- Two rockers, one on each side, join a pair of load rollers under a pallet truck's leg so that both rollers stay on the floor.
- Datum: the pivot, 40 mm above the floor.
- Roller axles lie 45 mm before and behind the pivot, level with it. Their ends are 16.04 mm in diameter and 8 long, for a press fit.
- The pivot's bush is 17.04 outside and 8 long, also pressed in.
- Sideways there are 9 mm between the roller's shim and the leg's wall.
- The leg has two cross plates that end 95 mm in front of the pivot. Their facing surfaces lie 8 below and 24 above it. The rocker must use them to limit its swing to between 5 and 6° each way.
- At least 15 mm must stay free above the floor.
- Load: 3.2 kN at the pivot, shared by both axles. 1,200 a year.

A flat plate of 8 mm leaves 1 mm of side play in the 9 available, and gives the axles and bush their full seats. It is laser cut from S355, and the three seats are reamed in a jig because they take press fits.

The body is 44 high. Half the load on each axle bends it with 1.6 kN x 45 mm = 72 N m. Across the 17 mm pivot hole that makes 30 N/mm². Its lower edge runs 18 above the floor.

A tail reaches 105 forward, 10 past the ends of the cross plates. It is 12 high and sits 10 from each plate, so it touches after 5.5° either way. The swing is limited without a separate stop.

CAD program (CadQuery, mm):

```python
"""Rocker. Two of them carry a pair of load rollers, and share the leg's load between them."""

import cadquery as cq

ROLLER_X = (1215, 1305)
BOGIE_X = sum(ROLLER_X) / 2
ROCKER_T = 8
ROCKER_R = 22
ROCKER_TAIL = (105, 2, 14)
AXLE_END = 16
BOGIE_BUSH = (15, 17)


def plate(thickness, *corners):
    """A flat plate with its outline through corners; a third number rounds that corner."""
    body = cq.Workplane("XY").polyline([c[:2] for c in corners]).close().extrude(thickness)
    for x, y, *radius in corners:
        if radius:
            corner = cq.selectors.NearestToPointSelector((x, y, thickness / 2))
            body = body.edges(corner).fillet(radius[0])
    return body


(tail, low, top), r, end = ROCKER_TAIL, ROCKER_R, ROLLER_X[1] - BOGIE_X + ROCKER_R
rocker = (
    plate(
        ROCKER_T,
        (-tail, low),
        (-end - 4, low, 4),
        (-end, -r, 14),
        (end, -r, 20),
        (end, r, 20),
        (-end, r, 10),
        (20 - tail, top, 10),
        (-tail, top),
    )
    .faces(">Z")
    .workplane(origin=(0, 0, 0))
    .pushPoints([(x - BOGIE_X, 0) for x in ROLLER_X])
    .hole(AXLE_END)
    .pushPoints([(0, 0)])
    .hole(BOGIE_BUSH[1])
)

result = rocker
```
